- Five in every prosthetic hand, 250 a year. The wheel stands still in the digit's root, and a worm carried by the digit walks round it.
- Worm: hardened stainless, single start, right hand, module 0.7, pitch diameter 8.2, pressure angle 20 degrees, at 14.18 mm centres.
- Reduction: 28 to 1.
- Travel: the worm goes from straight above the axis (the hand's back) to 98 degrees forward of that. It never reaches the rear, nor goes on round the palm side.
- Root: a fork 5.1 mm wide; a 3 mm m6 spindle on the axis; a 2.5 mm m6 dowel 5.8 mm behind the axis and 1.7 mm toward the hand's back.
- Both pins must stay tight in the wheel.
- Torque: 1.54 N m in a grip, 4.1 N m at rest in the worst case.
- Packed in grease.

In the worst case one tooth sees 4.1 N m / 9.8 mm = 418 N, on a face only 5 mm wide. A straight-cut wheel would touch the worm at a point in the middle. This one is hobbed with a cutter shaped like its worm, fed in radially, so the teeth follow the worm's round and bear from face to face.

Phosphor bronze runs well on hardened steel and takes the wear. A profile shift of 0.4 thickens the teeth at the root and gives the 14.18 mm centres. Even so, with a form factor of 0.39, 418 / (5 × 0.7 × 0.39) is about 306 MPa, which a load test must confirm.

The blank is milled with two flats, 4.6 mm below the axis and 8 mm behind it, where the worm never comes. Three 4.3 mm holes save mass and hold grease. The pin holes are reamed 0.01 mm under size, so the pins grip.

CAD program (build123d, mm):

```python
"""Worm wheel. Stands still in its base; the worm walks round it, and bears on its throated teeth from face to face. Its y points to the palm."""

import math
from build123d import *

LEAD_IN = 0.3
MODULE, TEETH, PRESSURE_ANGLE, SHIFT = 0.7, 28, 20, 0.4  # the shift thickens the wheel's teeth
WORM_D, BACKLASH = 8.2, 0.03  # pitch diameter; play taken off worm and wheel each
WHEEL_R, WHEEL_W = MODULE * TEETH / 2, 5
WHEEL_TIP_R = WHEEL_R + (1 + SHIFT) * MODULE
WHEEL_FOOT, WHEEL_BACK, WHEEL_CORNER = 4.6, 8, 5  # two flats and a cut corner, where the worm never comes
WHEEL_HOLES, WHEEL_HOLE_R, WHEEL_HOLE_D = (-14, 48, 110), 5.1, 4.3  # they lighten it and keep grease
HOB_R, WHEEL_RIM_R = WORM_D / 2 + 1.25 * MODULE, 11  # the worm's own hob, fed in radially, cuts the wheel's throat into this rim
SPINDLE_D, LOCK_D, LOCK = 3, 2.5, (-5.8, 1.7)  # the spindle; the dowel that keeps the wheel from turning, and its place
GRIP = 0.01  # the wheel's holes are reamed so much under its m6 pins and keep them; those in aluminium are H7


def polar(r, angle):
    return r * math.cos(math.radians(angle)), r * math.sin(math.radians(angle))


def lead_in(d):
    """The chamfer of a hole that goes down from z = 0."""
    return Solid.make_cone(d / 2, d / 2 + LEAD_IN, LEAD_IN, Plane.XY.offset(-LEAD_IN))


def throat_shift(z):
    """The teeth's shift at this distance from the wheel's middle: their gaps follow the hob's round."""
    return SHIFT + (HOB_R - math.sqrt(HOB_R ** 2 - z ** 2)) / MODULE


def tooth_gap(z):
    """The section of one gap of the wheel, at this distance from its middle."""
    base, root, out = WHEEL_R * math.cos(math.radians(PRESSURE_ANGLE)), WHEEL_R + (throat_shift(z) - 1.25) * MODULE, WHEEL_RIM_R + 0.1
    involute = lambda r: math.degrees(math.tan(a := math.acos(min(base / r, 1))) - a)
    thicker = throat_shift(z) * MODULE * math.tan(math.radians(PRESSURE_ANGLE)) - BACKLASH / 2
    half = lambda r: 90 / TEETH - math.degrees(thicker / WHEEL_R) - involute(WHEEL_R) + involute(r)
    flank = [(root, half(root) / 2), (root + 0.1, half(root + 0.1) - 0.15),  # the hob's fillet
             *[(r, half(r)) for r in (root + 0.3, (root + out) / 2 + 0.15, out)]]
    with BuildSketch(Plane.XY.offset(z)) as gap:
        with BuildLine():
            sides = [Spline([polar(r, 180 / TEETH + math.degrees(z * MODULE / WORM_D / WHEEL_R) + way * a) for r, a in flank]) for way in (1, -1)]
            for end in (0, 1):
                Line(sides[0] @ end, sides[1] @ end)
        make_face()
    return gap.sketch


def wheel_flats():
    with BuildSketch() as outline:
        with Locations((-WHEEL_BACK, WHEEL_FOOT)):
            Rectangle(2 * WHEEL_RIM_R, 2 * WHEEL_RIM_R, align=(Align.MIN, Align.MAX))
        chamfer(outline.vertices().group_by(Axis.X)[0].sort_by(Axis.Y)[-1], WHEEL_CORNER)
    return outline.sketch


with BuildPart() as gap:
    loft([tooth_gap(k * (WHEEL_W + 0.2) / 6) for k in range(-3, 4)])
with BuildPart() as wheel:
    Cylinder(WHEEL_RIM_R, WHEEL_W)
    Torus(WHEEL_TIP_R + HOB_R, HOB_R, mode=Mode.SUBTRACT)
    with PolarLocations(0, TEETH):
        add(gap.part, mode=Mode.SUBTRACT)
    extrude(wheel_flats(), WHEEL_W, both=True, mode=Mode.INTERSECT)
    for (x, z), d in (((0, 0), SPINDLE_D), (LOCK, LOCK_D)):
        with Locations((x, -z, WHEEL_W / 2)):
            Hole((d - GRIP) / 2)
            add(lead_in(d - GRIP), mode=Mode.SUBTRACT)
    with Locations(*[polar(WHEEL_HOLE_R, -a) for a in WHEEL_HOLES]):
        Hole(WHEEL_HOLE_D / 2)

result = wheel.part
```
